A bellows lifts this lid of a lung simulator, and springs pull it down. From the hinge axis, a 6 mm axle held between posts 80.6 mm apart, a second 6 mm bar for the springs lies 65 mm forward at the same height. One post bears the volume scale, and as the lid swings, that post's front edge reaches 79.7 mm forward of the axis, measured along the lid. The bellows' flat top, 96 mm across, is bonded on with its centre 145 mm forward and 9 mm above the axis. The lid swings up 24°. At full lift the springs pull the bar with 171 N on a 51 mm arm, and the bellows answers with about 61 N. Volume is read from the bar's position, so the lid must not flex visibly. 2,000 are made yearly for indoor use.

The lid needs a flat face for the bellows and two bearing walls for the rods. One sheet, cut by laser and folded into a channel at the rear, gives both.

The rear is 80 mm wide, which leaves 0.3 mm to each post. The lid keeps this width to 83 mm forward of the axis, past the scale post's front edge. If it widened straight from the bend reliefs, 78 mm forward, only about 0.02 mm would be left at that edge, and the paint would rub. Even so, the plate still covers the bellows top. Its side flanges make the channel 19 mm deep and carry both rods in 6.2 mm holes. These are drilled in line after folding, since bends would put pre-cut holes out of line.

Forward of the flanges the plate widens to 108 mm and ends in a round nose, so it covers the whole bellows top. The weakest section is the 66 mm neck at the bend reliefs, 70 mm from the bellows' centre. There 61 × 70 = 4,300 N mm on 66 × 3² / 6 = 99 mm³ gives 43 MPa, well below the yield of 5052-H32. Even if the plate were no wider than the neck, the bellows' centre would give by 61 × 70³ / (3 × 70,000 × 149) = 0.7 mm, about 1% of its travel, which hardly shows. So 3 mm sheet is enough, and it stays light on the patient's "breath". The plate is painted.

The model, in build123d:

```python
"""Lung plate, lowered. The hinge axis is at y = 770, z = 201; forward is -y, and z is up."""

import math
from build123d import *

ALU_T = 3
ALU_R = 3
PLATE_Z, PLATE_HALF, PLATE_REAR, FLANGE_FRONT, FLANGE_H = 213, 40, 782, 695, 19
PLATE_NOSE, PLATE_SHOULDER = 556, (54, 606)
PLATE_WIDENS = 687  # the plate widens from here on, clear of the scale post's front edge
HINGE = (770, 201)
BAR_R = 65
ROD_HOLE = 6.2


def across(y):
    """The plane at y, drawn in (x, z); it looks forward, toward -y."""
    return Plane.XZ.offset(-y)


def outline(corners):
    """A face from corners (u, v) or (u, v, radius)."""
    edges, ends = [], []
    for before, here, after in zip(corners[-1:] + corners[:-1], corners, corners[1:] + corners[:1]):
        p = Vector(here[:2])
        a, b = (Vector(before[:2]) - p).normalized(), (Vector(after[:2]) - p).normalized()
        radius, half = here[2] if len(here) > 2 else 0, math.acos(max(min(a.dot(b), 1), -1)) / 2
        reach = radius / math.tan(half)
        ends.append((p + a * reach, p + b * reach))
        if radius:
            edges.append(Edge.make_three_point_arc(ends[-1][0], p + (a + b).normalized() * (radius / math.sin(half) - radius), ends[-1][1]))
    edges += [Edge.make_line(a[1], b[0]) for a, b in zip(ends, ends[1:] + ends[:1]) if (a[1] - b[0]).length > 1e-6]
    face = Face(Wire(edges))
    return face if face.normal_at().Z > 0 else -face


def both_sides(corners):
    """The corners of a symmetric outline from those of its +u half."""
    return [*corners, *((-c[0], *c[1:]) for c in reversed(corners) if c[0])]


def bent(line, thickness, radius):
    """The corners of a bent sheet's section, from the corners of its middle line."""
    sides = []
    for side in (1, -1):
        corners = []
        for k, point in enumerate(line):
            ways = [(Vector(b) - Vector(a)).normalized() for a, b in zip(line[max(k - 1, 0):k + 1], line[max(k - 1, 0) + 1:k + 2])]
            normal = Vector(0, 0, side).cross(ways[0] + ways[-1]).normalized()
            spot = Vector(point) + normal * (thickness / 2 / abs(normal.cross(ways[0]).Z))
            corners.append((spot.X, spot.Y, 0 if len(ways) == 1 else radius + thickness * (side * ways[0].cross(ways[1]).Z < 0)))
        sides.append(corners)
    return sides[0] + sides[1][::-1]


def prism(corners, plane, height, draft=0):
    with BuildPart() as solid:
        with BuildSketch(plane):
            add(outline(corners))
        extrude(amount=height, taper=draft)
    return solid.part


def rod(start, way, length, d, draft=0):
    """A round bar from a point along a way; with draft it narrows toward its end."""
    plane = Plane(origin=start, z_dir=way)
    return Solid.make_cone(d / 2, d / 2 - length * math.tan(math.radians(draft)), length, plane) if draft else Solid.make_cylinder(d / 2, length, plane)


def plate_face(half):
    """The top plate from above, with its rear part so wide."""
    x, y = PLATE_SHOULDER
    neck = PLATE_HALF - ALU_T - ALU_R - 1
    with BuildSketch() as flat:
        with BuildLine():
            ThreePointArc((-x, y), (0, PLATE_NOSE), (x, y))
            side = [(x, y), (PLATE_HALF, PLATE_WIDENS), (PLATE_HALF, FLANGE_FRONT - 3), (neck, FLANGE_FRONT - 3), (neck, FLANGE_FRONT), (half, FLANGE_FRONT), (half, PLATE_REAR)]
            Polyline(*both_sides(side))
        make_face()
    return flat.face()


x, top = PLATE_HALF - ALU_T / 2, PLATE_Z - ALU_T / 2
with BuildPart() as plate:
    add(prism(bent([(-x, PLATE_Z - FLANGE_H), (-x, top), (x, top), (x, PLATE_Z - FLANGE_H)], ALU_T, ALU_R), across(PLATE_REAR), PLATE_REAR - FLANGE_FRONT))
    extrude(plate_face(PLATE_HALF - ALU_T - ALU_R).moved(Pos(0, 0, PLATE_Z)), amount=ALU_T, dir=(0, 0, -1))
    add([rod((-50, y, HINGE[1]), (1, 0, 0), 100, ROD_HOLE) for y in (HINGE[0], HINGE[0] - BAR_R)], mode=Mode.SUBTRACT)

result = plate.part
```
